Design the body of a 62 kg sand-field rover, five a year. Datum: the ground under its middle; x across, y along, z up, in mm.

- Four wheel drives bolt to x ±208, y ±240, z 150: pilot 60, six M6 on 77. Inside the wall each has a 6 thick doubler, on two 4 mm rivets 102 apart, level with the axle; two M4 screws on 78 hold the gearmotor by itself. A wheel may take 608 N, 64 further out, and 430 N sideways at the ground.
- The rim under the deck lies at z 347, with M5 screws at x ±190, y 0, ±95, ±190.
- A 1.5 thick panel closes each end over a 3 foam gap. Its outer face is upright at y ±380 from z 148 to 218, slopes at 40 degrees above and below, and tops out level at z 328. M4 screws run along x ±191. Its lip laps under the floor as far in as y ±291, with five more M4 at y ±298, x 0, ±90 and ±180.
- Riveted cross members stand at y ±222, bumper beams just behind the panels.
- Inside: a 6 kg battery (M5 at x ±156, y ±50) and eight shelf pillars (x ±154, y ±176 and ±284). M4 screws through the floor hold two motor drivers (x ±42, y ±110 and ±170), a safety relay (x 125, y 98 and 178), the brakes' junction box (x -125, y 103 and 173), the brake release's battery (x -125, y -89 and -187) and a shunt regulator (x 112 and 186, y -147).

Fine sand must stay out.

The brief wants one stiff, closed body with mounting faces all round. I fold floor and both walls from a single 3 mm sheet of 5052, so no seam runs along the lower edges. At five a year, laser and press brake need no special tooling.

The wheel's loads make 608 N x 64 mm + 430 N x 150 mm = 103 Nm at the wall. Two of the six bolts lie level with the axle; the others stand in an upper and a lower pair, 67 mm apart. One pair is pulled and the other pushed with about 1,550 N, or 775 N a bolt.

Inward flanges 32 mm wide run along the walls' edges, except at the upright ends, where the bumper beams stand. They stiffen the edges and give the deck and end panels a face to seal and screw to. Between the cross members the walls rise to 347 mm for the deck. Beyond them the edges follow the panels' line, set back by sheet and foam.

At each bend in the panels' line the flanges stop 6 mm short, with 1 mm slits so that each one folds freely. Those slits need sealant. All bends have a 4 mm inside radius. The flanges are folded before the walls, and powder coating finishes it.

The part in CadQuery (millimetres):

```python
"""Tub. Floor and both side walls, folded from one sheet; inward flanges carry the panels and the deck."""

import math
import cadquery as cq

CLEAR = {3: 3.4, 4: 4.5, 5: 5.5, 6: 6.6, 8: 9}  # clearance holes
CLINCH = {4: (5.4, 7.9, 2), 5: (6.4, 8.7, 2), 6: (8.7, 11, 4)}  # self-clinching nuts: shank, body, height
RIVET_HOLE, RIVET_NUT_HOLE = 4.2, 7
THIN, THIN_R = 1.5, 2  # light sheet and its inside bend radius
THICK, THICK_R = 3, 4  # structural sheet and its inside bend radius
THICK_BEND = THICK + THICK_R
SPIGOT_PLAY = 0.3  # of a turned spigot in a laser-cut hole
TYRE_D = 300
WHEELBASE = 480
AXLE_Z = TYRE_D / 2
WALL_X = 208  # half the width
NOSE_Y = 380  # upright outer face of the end panel, 4.5 beyond the tub's edge; the tail mirrors the nose
FLOOR_Z, NOSE_LOW, NOSE_HIGH, NOSE_TOP = 100, 148, 218, 328
SLOPE = 40
RIM_Z, BAY_Y = 347, 222  # the raised opening that the deck closes
FLANGE_W, FLANGE_BACK, SLIT = 32, 6, 1  # the tub's inward flanges: width, set-back from each corner, relief
LIP_Y = 291  # end of the panels' lip under the floor
PANEL_SCREW_X, PANEL_SCREW_FIRST, PANEL_SCREW_STEP = 191, 22, 60
TAB_SCREW_Y = 232
LIP_SCREW_STEP, LIP_SCREW_Y = 90, 298
PANEL_GAP = 3
PANEL_DEPTH = THIN + PANEL_GAP + THICK  # from a panel's face to the back of the flange, floor or beam behind it
LIMITER_D = {3: 4.2, 4: 7.1}  # self-clinching standoffs, which the panels are screwed hard against
MEMBER_T = 2
MEMBER_RIVET_Y, MEMBER_RIVET_Z = 205, (310, 326)
BEAM_Z = 183
BEAM_RIVET_Y, BEAM_RIVET_STEP = 357, 18
DOUBLER_RIVETS = 102
WALL_HOLE = 60.4
KEEPER_CIRCLE = 78
BOLT_CIRCLE = 77
INSIDE_Z = FLOOR_Z + THICK
STRAP_Y = 50
STRAP_SCREW_X = 156
PILLAR_X = 154
PILLAR_Y = (176, 284)
PILLAR_SPIGOT = (7, 1.5)
DRIVER_Y = 140
DRIVER_HOLES = (84, 60)
RELAY, CLAMP, JUNCTION = (22.5, 100, 90), (41, 94, 35), (30, 90, 25)  # safety relay, shunt regulator, the brakes' junction box
CELL_FEET = (98, 10)
FLOOR_UNIT_X, FLOOR_UNIT_Y = 125, 138  # these four stand beside the drivers
CLAMP_AT = (149, -147)  # the shunt regulator lies crosswise, 46 from the battery
DECK_SCREW_X = 190
DECK_SCREW_STEP = 95
EAST = cq.Vector(1, 0, 0)
WEST = cq.Vector(-1, 0, 0)
UP = cq.Vector(0, 0, 1)
DOWN = cq.Vector(0, 0, -1)
SIDES = (-1, 1)


def at(point, z, x=(0, 1, 0)):
    """A place whose z axis points out of the face that it lies on."""
    return cq.Plane(cq.Vector(point), cq.Vector(x), cq.Vector(z)).location


def turn(angle):
    return cq.Location((0, 0, 0), (0, 0, 1), angle)


def within(parents, places):
    return [parent * p for parent in parents for p in places]


def ring(circle, count, start=0):
    return [turn(start + 360 * k / count) * cq.Location((circle / 2, 0, 0)) for k in range(count)]


def grid(size, z=0):
    return [cq.Location((i * size[0] / 2, j * size[1] / 2, z)) for i in SIDES for j in SIDES]


def pair(unit):
    """The two fixing holes on the centre line of a small unit."""
    return [cq.Location((0, j * (unit[1] / 2 - 10), 0)) for j in SIDES]


def inset(points, distance):
    """A polyline moved to its left."""
    points = [cq.Vector(*p) for p in points]
    lefts = [cq.Vector(a.y - b.y, b.x - a.x).normalized() for a, b in zip(points, points[1:])]
    return [p + (a + b) * (distance / (1 + a.dot(b))) for p, a, b in zip(points, lefts[:1] + lefts, lefts + lefts[-1:])]


def flange(corner, inward, length, half):
    """A square flange towards the middle. corner: on the outer mould line; inward: into the plate."""
    return (
        cq.Workplane(cq.Plane(corner, inward, inward.cross(WEST)))
        .moveTo(0, length)
        .lineTo(0, THICK_BEND)
        .tangentArcPoint((THICK_BEND, 0), relative=False)
        .lineTo(THICK_BEND + 1, 0)
        .lineTo(THICK_BEND + 1, THICK)
        .lineTo(THICK_BEND, THICK)
        .tangentArcPoint((THICK, THICK_BEND), relative=False)
        .lineTo(THICK, length)
        .close()
        .extrude(half, both=True)
    )


def holes(places, diameter):
    """Cutters through one thickness of sheet, whichever face the places lie on."""
    return cq.Workplane().pushPoints(places).cylinder(2 * THICK, diameter / 2, combine=False)


RUN, LIP_Z = 1 / math.tan(math.radians(SLOPE)), FLOOR_Z - PANEL_GAP - THIN
NOSE_LINE = [(-BAY_Y - PANEL_GAP, NOSE_TOP), (-NOSE_Y + (NOSE_TOP - NOSE_HIGH) * RUN, NOSE_TOP), (-NOSE_Y, NOSE_HIGH), (-NOSE_Y, NOSE_LOW),
             (-NOSE_Y + (NOSE_LOW - LIP_Z) * RUN, LIP_Z), (-LIP_Y, LIP_Z)]


def on_nose(facet, along, x=0):
    """A place on one facet of the nose, so far down from the facet's upper edge."""
    a, b = (cq.Vector(0, *p) for p in NOSE_LINE[facet:facet + 2])
    way = (b - a).normalized()
    return at(a + way * along + cq.Vector(x, 0, 0), way.cross(EAST), EAST)


CHIN = (NOSE_LOW - LIP_Z) / math.sin(math.radians(SLOPE))
PANEL_SCREWS = ([cq.Location((s * PANEL_SCREW_X, -TAB_SCREW_Y, NOSE_TOP)) for s in SIDES]
                + [on_nose(1, PANEL_SCREW_FIRST + k * PANEL_SCREW_STEP, s * PANEL_SCREW_X) for s in SIDES for k in range(3)]
                + [on_nose(3, CHIN / 2, s * PANEL_SCREW_X) for s in SIDES]
                + [at((k * LIP_SCREW_STEP, -LIP_SCREW_Y, LIP_Z), DOWN) for k in range(-2, 3)])
ENDS = [turn(0), turn(180)]  # front and rear
PANEL_NUTS = [p * cq.Location((0, 0, -PANEL_DEPTH)) for p in within(ENDS, PANEL_SCREWS)]
MEMBER_RIVETS = [at((s * WALL_X, f * MEMBER_RIVET_Y, z), (s, 0, 0)) for s in SIDES for f in SIDES for z in MEMBER_RIVET_Z]
BEAM_RIVETS = [at((s * WALL_X, f * BEAM_RIVET_Y, BEAM_Z + j * BEAM_RIVET_STEP / 2), (s, 0, 0)) for s in SIDES for f in SIDES for j in SIDES]
DRIVES = [at((s * WALL_X, f * WHEELBASE / 2, AXLE_Z), (s, 0, 0), (0, -f, 0)) for s in SIDES for f in SIDES]  # x looks at the tub's middle
HOUSING_HOLES = ring(BOLT_CIRCLE, 6)
KEEPER_HOLES = ring(KEEPER_CIRCLE, 2, 30)
DOUBLER_HOLES = ring(DOUBLER_RIVETS, 2)
STRAP_SCREWS = grid((2 * STRAP_SCREW_X, 2 * STRAP_Y), INSIDE_Z)
PILLARS = [cq.Location((s * PILLAR_X, f * y, INSIDE_Z)) for f in SIDES for s in SIDES for y in PILLAR_Y]
DRIVERS = [cq.Location((0, f * DRIVER_Y, INSIDE_Z)) for f in SIDES]
RELAY_PLACE, JUNCTION_PLACE, CELLS_PLACE = (cq.Location((s * FLOOR_UNIT_X, f * FLOOR_UNIT_Y, INSIDE_Z)) for s, f in ((1, 1), (-1, 1), (-1, -1)))
CLAMP_PLACE = cq.Location((*CLAMP_AT, INSIDE_Z)) * turn(-90)
CELL_HOLES = [cq.Location((0, j * CELL_FEET[0] / 2, 0)) for j in SIDES]
FLOOR_UNITS = {"Safety relay-1": (RELAY_PLACE, pair(RELAY)), "Shunt regulator-1": (CLAMP_PLACE, pair(CLAMP)),
               "Brake junction-1": (JUNCTION_PLACE, pair(JUNCTION)), "Release battery-1": (CELLS_PLACE, CELL_HOLES)}
FLOOR_HOLES = [place * p for place, fixings in FLOOR_UNITS.values() for p in fixings]
SIDE_SCREWS = [cq.Location((s * DECK_SCREW_X, k * DECK_SCREW_STEP, RIM_Z)) for s in SIDES for k in range(-2, 3)]

edge = inset(NOSE_LINE, THIN + PANEL_GAP)
outline = [cq.Vector(-BAY_Y, RIM_Z - THICK_BEND), cq.Vector(-BAY_Y, edge[0].y), *edge[1:5]]
flanges = []  # top tab, upper slope and chin at both ends: middle of the mould line, inward, width, half the length
for a, b in ((outline[1] + cq.Vector(FLANGE_BACK - SLIT, 0), edge[1]), (edge[1], edge[2]), (edge[3], edge[4])):
    way, middle = (b - a).normalized(), (a + b) * 0.5
    flanges += [(cq.Vector(WALL_X, f * middle.x, middle.y), cq.Vector(0, -f * way.y, way.x), FLANGE_W, (b - a).Length / 2 - FLANGE_BACK)
                for f in SIDES]
floor_l = -edge[4].x - FLANGE_BACK
flanges.append((cq.Vector(WALL_X, 0, FLOOR_Z), UP, WALL_X, floor_l))  # half of the floor

# one side wall with its flanges
tub = (
    cq.Workplane("YZ", origin=(WALL_X - THICK, 0, 0))
    .polyline([(p.x, p.y) for p in outline] + [(-p.x, p.y) for p in outline[::-1]])
    .close()
    .extrude(THICK)
    .edges("|X")
    .filter(lambda e: abs(e.Center().y) > BAY_Y + 1)
    .fillet(THIN_R + 1)
)
for corner, inward, length, half in flanges:  # room for the bends, with a slit at each end
    room = cq.Workplane(cq.Plane(corner, EAST, inward)).box(
        2 * THICK, 2 * (half + SLIT), THICK_BEND + 1, centered=(True, True, False)
    )
    tub = tub.cut(room).union(flange(corner, inward, length, half))
tub = tub.union(flange(cq.Vector(WALL_X, 0, RIM_Z), DOWN, FLANGE_W, BAY_Y - MEMBER_T))
tub = tub.union(tub.mirror("YZ"))

tub = (
    tub.cut(holes(DRIVES, WALL_HOLE))
    .cut(holes(within(DRIVES, HOUSING_HOLES), CLEAR[6]))
    .cut(holes(within(DRIVES, DOUBLER_HOLES) + MEMBER_RIVETS + BEAM_RIVETS, RIVET_HOLE))
    .cut(holes(PANEL_NUTS, LIMITER_D[4]))
    .cut(holes(SIDE_SCREWS, RIVET_NUT_HOLE))
    .cut(holes(STRAP_SCREWS, CLINCH[5][0]))
    .cut(holes(PILLARS, PILLAR_SPIGOT[0] + SPIGOT_PLAY))
    .cut(holes(within(DRIVERS, grid(DRIVER_HOLES)) + FLOOR_HOLES + within(DRIVES, KEEPER_HOLES), CLEAR[4]))
)

result = tub
```
